This part closes a valve's outlet port, backs up the ball's seat and carries the hose coupling. Distances run outward from the ball's centre, in mm.

- Port in the housing: smooth 79 bore up to 23.5, M84 × 1.5 thread from 28 to the mouth at 41; mouth face 97 across.
- Seat: 68 across, with a 51 bore. It needs a flat stop at 33 and side support from 24; an O-ring behind it relies on that stop's position.
- Ball: 76 across. It turns, and may touch nothing here but its seat.
- Coupling spigot: M68 × 1.5, its end at 47.5, its shoulder (74.6 across) landing at 63.2. A gasket, 66 across, is squeezed between the spigot's end and 43.5.
- Coupling ring, 111 across, begins at 64.
- Thrust from the seat, valve shut: 4.7 kN at 1.6 MPa, 7.0 kN at proof. Pull from the coupling, valve open: 6.3 kN, 9.4 kN at proof.
- No leak to the outside; removable for service.
- Salt water and foam. 9,000 a year.

Everything here is round and concentric, so I turn it from thick 6061-T6 tube and anodise it against salt water. The seat's pocket and the outer thread are cut in one chucking, which keeps the seat true to the ball.

A flange, 89 mm across and 2.5 mm thick, stops on the port's mouth. That fixes the pocket's floor at 33 mm however hard the sleeve is tightened. The pocket is 68.2 mm across, with a tapered lead-in for the seat.

The nose fits the 79 mm bore and has a groove that leaves 2 mm for a 2.5 mm O-ring, squeezed by a fifth. Inside the groove at least 2.9 mm of wall remains.

The coupling's socket starts beyond the outer thread, so the two threads don't thin the same wall; round the socket it is 6.5 mm thick. Reliefs let both threads run out. Two notches in the outer end, 6 mm wide, take a hook spanner.

The part in OpenSCAD (millimetres):

```openscad
// Outlet sleeve. Holds the front seat against the ball; z runs outward from the ball's centre.

$fn = 180;

OUTLET_U = 79.5;
MOUTH_U = 41;
SEAT_R = 34;
SEAT_U = 33;
SEAT_PLAY = 0.1;
THROAT_R = 25.5;
SEAL_BORE_R = 39.5;
SEAL_BORE_U = 25;
GROOVE_W = 3.15;
GROOVE_DEPTH = 2;
THREAD_DEPTH = 1.1;
RELIEF_W = 3.15;

SLEEVE_R = 40.5;
FLANGE_R = 44.5;
FLANGE_T = 2.5;
FLANGE_FILLET = 1.5;
SPANNER_W = 6;
SPANNER_L = 4;
SPANNER_DEPTH = 2.5;

SLEEVE_THREAD = 84;
NOSE_U = 17;
NOSE_LEAD = 3;
NOSE_GROOVE_U = 18.6;

OUTLET_THREAD = 34;  // Storz 65
RING_T = 15.5;
SPIGOT_L = 32;
BACK_GAP = 0.8;
GASKET_SET = 4;

// from the face to the socket's mouth and floor
SHANK = RING_T + BACK_GAP;
GASKET_SEAT = SPIGOT_L + GASKET_SET;

major = SLEEVE_THREAD / 2;
nose = SEAL_BORE_R - 0.05;
groove = SEAL_BORE_R - GROOVE_DEPTH;
pocket = SEAT_R + SEAT_PLAY;

end = OUTLET_U - SHANK;
floor = OUTLET_U - GASKET_SEAT;
flange = MOUTH_U + FLANGE_T;
start = SEAL_BORE_U + 1.5;
root = major - THREAD_DEPTH;

// A threaded socket with a relief above its floor
function socket_outline(radius, mouth, relief, floor) = [
    [radius + 0.3, mouth],
    [radius, mouth - 0.3],
    [radius, floor + relief],
    [radius + 0.3, floor + relief],
    [radius + 0.3, floor]
];

// Points of an arc about [x, y], from angle a to angle b
function arc(x, y, r, a, b, steps = 16) = [
    for (i = [0 : steps])
        let (t = a + (b - a) * i / steps)
        [x + r * cos(t), y + r * sin(t)]
];

module sleeve() {
    rotate_extrude()
        polygon([
            [groove - 2.3, NOSE_U],
            [nose - 0.5, NOSE_U],
            [nose, NOSE_U + 0.5],
            [nose, NOSE_GROOVE_U],
            [groove, NOSE_GROOVE_U],
            [groove, NOSE_GROOVE_U + GROOVE_W],
            [nose, NOSE_GROOVE_U + GROOVE_W],
            [nose, start],
            [root, start],
            [major, start + THREAD_DEPTH],
            [major, MOUTH_U - RELIEF_W],
            [root, MOUTH_U - RELIEF_W],
            [root, MOUTH_U],
            [FLANGE_R, MOUTH_U],
            // rounded rim and root of the flange
            each arc(FLANGE_R - FLANGE_FILLET, flange - FLANGE_FILLET, FLANGE_FILLET, 0, 90),
            each arc(SLEEVE_R + FLANGE_FILLET, flange + FLANGE_FILLET, FLANGE_FILLET, 270, 180),
            [SLEEVE_R, end - 0.5],
            [SLEEVE_R - 0.5, end],
            each socket_outline(OUTLET_THREAD, end, 2 * RELIEF_W, floor),
            [THROAT_R, floor],
            [THROAT_R, SEAT_U],
            [pocket, SEAT_U],
            [pocket, NOSE_U + NOSE_LEAD]
        ]);
}

// notches for a hook spanner
notch_x = SLEEVE_R - SPANNER_DEPTH + 5 / 2;

module notches() {
    for (x = [notch_x, -notch_x])
        translate([x, 0, end])
            cube([5, SPANNER_W, 2 * SPANNER_L], center = true);
}

difference() {
    sleeve();
    notches();
}
```
